This hollow shaft joins a reducer to a robot's forearm; a torch cable runs through it. Distances count forward from the reducer's output face.

- Reducer: spigot 72 mm, 2.5 long; twelve M5 threads on a 106 mm circle, screws driven from the front.
- Ball bearing 90 × 115 × 13 at 102 to 115; lip seal on 90 mm at 116 to 125.
- Forearm: 90 mm socket at 128 to 131; seven M6 screws on a 70 mm circle, 39° apart, the middle one at the bottom, reaching 13 mm in.
- Guide tube, 47.97 mm outside, bore 44, enters from behind to 20.
- Four leads curl twice round the shaft at 41 mm radius, tighten by half a turn, then pass forward at the top with 15 mm plugs.
- It is fitted from behind, already on the reducer, through a 118 mm bore; only its part beyond 67 goes on through a 103 mm hole.
- 92 N m peak torque, 100 N m bending at the bearing.
- 400 a year.

A spool answers these neighbours: a flange at each end and a thin waist for the leads. It is turned from C45, with the bearing seat and seal track ground. The front edge has only a 0.5 mm chamfer, which starts at 88.9 mm; a 90 mm seal lip needs a lead-in from about 85.5 mm. A chamfer that long would use up the 3 mm seat in the forearm's socket, so the seal is slid on over a tapered fitting sleeve. The sleeve slips over the shaft's last 3 mm with a wall of 0.5 mm, and in front of the shaft it narrows from 91 to 85 mm. One sleeve serves every shaft, and whoever renews a seal needs it too.

The waist is 52 mm outside and 44 mm inside. Bending there is 100,000/6,730 = 15 MPa, so room sets its size, not strength: the curl's mean radius shrinks from 41 to about 41 × 2/2.5 = 33 mm and stays off the steel.

The rear flange is 116 mm across and 10 mm thick, with a recess for the reducer's spigot. The front collar is 96 mm. It passes the 103 mm hole, backs the bearing, and just clears the heads of the rear M5 screws, which are driven past it.

A curved slot 16 mm wide at the top lets the 15 mm plugs through. A radial M5 thread holds the guide tube in its 48 mm seat.

The model, in CadQuery:

```python
"""J4 shaft. x runs backward along the axis and z up; the reducer's output face is at x = -136, so a place d forward of it is at x = -136 - d."""

import math
import cadquery as cq

EASY_FIT = 0.1  # play of a pilot that finds its place before its screws are tightened
LEAD = 0.5  # lead-in chamfer of bores and pilots
SW4_BODY = 118
SW4_OUT = -136
SW4_PILOT = 72
J4_BEARING = (90, 115, 13)
J4_BEARING_X = -238
J4_NECK, J4_HUB, J4_REAR_FLANGE, J4_SHOULDER = 52, (62, -160), 10, (96, -233)  # the spool
J4_WAY = (34.5, 16, 77, 103)
TUBE = (48, 2)
TUBE_ENDS = (-156, -47)
FORE_RING = -264
ROOT_SEAT = -267
BORE = 44
J4_JOURNAL = J4_BEARING[0] + 0.01


def polar(radius, angle, centre=(0, 0)):
    return centre[0] + radius * math.cos(math.radians(angle)), centre[1] + radius * math.sin(math.radians(angle))


def arc_slot(plane, radius, wide, start, end):
    """A round-ended slot along a circle, between two angles."""
    inner, outer, middle = radius - wide / 2, radius + wide / 2, (start + end) / 2
    return (
        plane.moveTo(*polar(inner, start))
        .threePointArc(polar(inner, middle), polar(inner, end))
        .threePointArc(polar(wide / 2, end + 90, polar(radius, end)), polar(outer, end))
        .threePointArc(polar(outer, middle), polar(outer, start))
        .threePointArc(polar(wide / 2, start - 90, polar(radius, start)), polar(inner, start))
        .close()
    )


TUBE_SCREW_X = TUBE_ENDS[0] + 4
J4_FLANGE_X, J4_RIM = SW4_OUT - J4_REAR_FLANGE, SW4_BODY - 2
J4_PILOT_X = SW4_OUT - 3
J4_NOSE = J4_BEARING[0] - EASY_FIT

# the front chamfer is too short for the seal's lip, which goes on over a tapered fitting sleeve
J4_SHAFT = [  # diameter, x
    (TUBE[0], J4_PILOT_X - LEAD),
    (TUBE[0] + 2 * LEAD, J4_PILOT_X),
    (SW4_PILOT, J4_PILOT_X),
    (SW4_PILOT, SW4_OUT - LEAD),
    (SW4_PILOT + 2 * LEAD, SW4_OUT),
    (J4_RIM - 2 * LEAD, SW4_OUT),
    (J4_RIM, SW4_OUT - LEAD),
    (J4_RIM, J4_FLANGE_X),
    (J4_HUB[0], J4_FLANGE_X),
    J4_HUB,
    (J4_NECK, J4_HUB[1]),
    (J4_NECK, J4_SHOULDER[1]),
    J4_SHOULDER,
    (J4_SHOULDER[0], J4_BEARING_X),
    (J4_JOURNAL, J4_BEARING_X),
    (J4_JOURNAL, FORE_RING + 1),
    (J4_NOSE, FORE_RING + 0.5),
    (J4_NOSE, ROOT_SEAT + LEAD),
    (J4_NOSE - 2 * LEAD, ROOT_SEAT),
    (BORE + 2 * LEAD, ROOT_SEAT),
    (BORE, ROOT_SEAT + LEAD),
    (BORE, TUBE_ENDS[0]),
    (TUBE[0], TUBE_ENDS[0]),
]

shaft = (
    cq.Workplane("XY")
    .polyline([(x, d / 2) for d, x in J4_SHAFT])
    .close()
    .revolve(360, (0, 0, 0), (1, 0, 0))
)

root_plane = cq.Workplane("YZ", origin=(ROOT_SEAT, 0, 0))
way = arc_slot(root_plane, *J4_WAY).extrude(J4_SHOULDER[1] - ROOT_SEAT)

# M5 clearance holes of the reducer's output
out_holes = (
    cq.Workplane("YZ", origin=(J4_FLANGE_X, 0, 0))
    .polarArray(106 / 2, 15, 360, 12)
    .circle(5.5 / 2)
    .extrude(J4_REAR_FLANGE)
)

# M6 threads of the root: 15 deep, drilled 5 x 18
root_hole = (
    cq.Workplane("XZ")
    .polyline([(0, 0), (3, 0), (3, 15), (2.5, 15), (2.5, 18), (0, 19.5)])
    .close()
    .revolve(360, (0, 0, 0), (0, 1, 0))
    .val()
)
root_holes = (
    cq.Workplane("YZ", origin=(ROOT_SEAT, 0, 0))
    .polarArray(35, -90 - 3 * 39, 39, 7, fill=False)
    .eachpoint(lambda loc: root_hole.moved(loc), True)
)

# M5 thread of the tube's screw, right through the hub's wall
tube_hole = (
    cq.Workplane("XY", origin=(TUBE_SCREW_X, 0, J4_HUB[0] / 2))
    .circle(5 / 2)
    .extrude(-((J4_HUB[0] - TUBE[0]) / 2 + 0.9))
)

result = shaft.cut(way).cut(out_holes).cut(root_holes).cut(tube_hole)
```
